- Keeps the body of a servo motor's encoder from turning, but lets it follow the shaft's small movements.
- Datum: the shaft's axis and the end face of two fixed posts.
- Posts: 8.5 mm in diameter, with M3 threads at (±28, 0) mm.
- Encoder: two 6 mm feet with M3 threads at (0, ±15) mm, on the side away from the posts. Its 12 mm hub passes through the plate's plane and turns at 3,000 rpm.
- Movement: 0.02 mm of radial run-out every turn, and about 0.1 mm along the shaft when it is 75 K warmer than the casing (115 mm of steel).
- The run-out may load the encoder with 3 N at most.
- Room: an 80 mm circle; an earth terminal takes the part above y = 25 mm.
- Closed, dry space. Yearly need: 4,000.

This plate has to be stiff about the shaft and soft in every other direction. I laser-cut it flat from hard 301 stainless strip, 0.4 mm thick.

A central frame, with a 14 mm bore that clears the hub by 1 mm, hangs on four blades. Two run along y and carry the post holes; two run along x and carry the encoder's. Each bends sideways, so one pair gives along x and the other along y. Torque only pulls and pushes the blades lengthwise, where they are stiff.

The blades are 1.2 mm wide, with free arms of 15.8 mm at the posts and 16.8 mm at the encoder. The shorter four give 4 × 12 × 190,000 × 0.0576 / 15.8³ = 133 N/mm, so 0.02 mm of run-out makes 2.7 N.

Along the shaft a blade bends (1.2 / 0.4)² = 9 times more easily, which takes up the shaft's growth. The blades' ends have 0.5 mm radii, as they flex 50 times a second.

The model, in CadQuery:

```python
"""Torque plate. A stiff frame on two pairs of blades: those at the encoder give along Y, those at the posts along X, all along the shaft, none about it."""

import cadquery as cq

PLATE = 0.4
POST_X = 28
ENCODER_Y = 15
POSTS, ENCODER_SCREWS = [(-POST_X, 0), (POST_X, 0)], [(0, -ENCODER_Y), (0, ENCODER_Y)]


def outline(*corners):
    """A sheet as thick as the plate, from corners (x, y, radius)."""
    sheet = cq.Workplane("XY").polyline([c[:2] for c in corners]).close().extrude(PLATE)
    for x, y, r in corners:
        sheet = sheet.edges(cq.selectors.NearestToPointSelector((x, y, PLATE / 2))).fillet(r)
    return sheet


def around(quarter):
    """Corners of one quadrant, mirrored into all four."""
    return [(x * i, y * j, r) for i, j in ((1, 1), (-1, 1), (-1, -1), (1, -1)) for x, y, r in quarter[::i * j]]


def both_sides(half):
    """Corners on one side of X, and their mirror image."""
    return [*half, *[(x, -y, r) for x, y, r in reversed(half)]]


BLADE, BLADE_X, BLADE_Y, BLADE_PAD, BLADE_GAP, PLATE_BORE = 1.2, 20, 19, 3.2, 2, 14

b, pad, gap, x, y = BLADE / 2, BLADE_PAD, BLADE_GAP, POST_X, ENCODER_Y
rim = [(x + pad, pad, 1), (x + b, pad, 0.5), (x + b, BLADE_Y + 3, 1.5), (BLADE_X, BLADE_Y + 3, 1.5), (BLADE_X, y + b, 0.5), (pad, y + b, 0.5), (pad, y + pad, 1)]
at_post = [(x - pad, pad, 1), (x - b, pad, 0.5), (x - b, BLADE_Y, 0.5), (x - b - gap, BLADE_Y, 0.5), (x - b - gap, pad + gap, 0.5), (x - pad - gap, pad + gap, 1)]
at_encoder = [(y - pad, pad, 1), (y - b, pad, 0.5), (y - b, BLADE_X, 0.5), (y - pad - gap, BLADE_X, 1)]

plate = outline(*around(rim))
for slot, angle in ((at_post, 0), (at_encoder, 90)):
    cutter = outline(*both_sides(slot))
    for turn in (angle, angle + 180):
        plate = plate.cut(cutter.rotate((0, 0, 0), (0, 0, 1), turn))

plate = plate.faces(">Z").workplane(origin=(0, 0, 0)).hole(PLATE_BORE)
plate = plate.faces(">Z").workplane(origin=(0, 0, 0)).pushPoints([*POSTS, *ENCODER_SCREWS]).hole(2 * 1.7)

result = plate
```
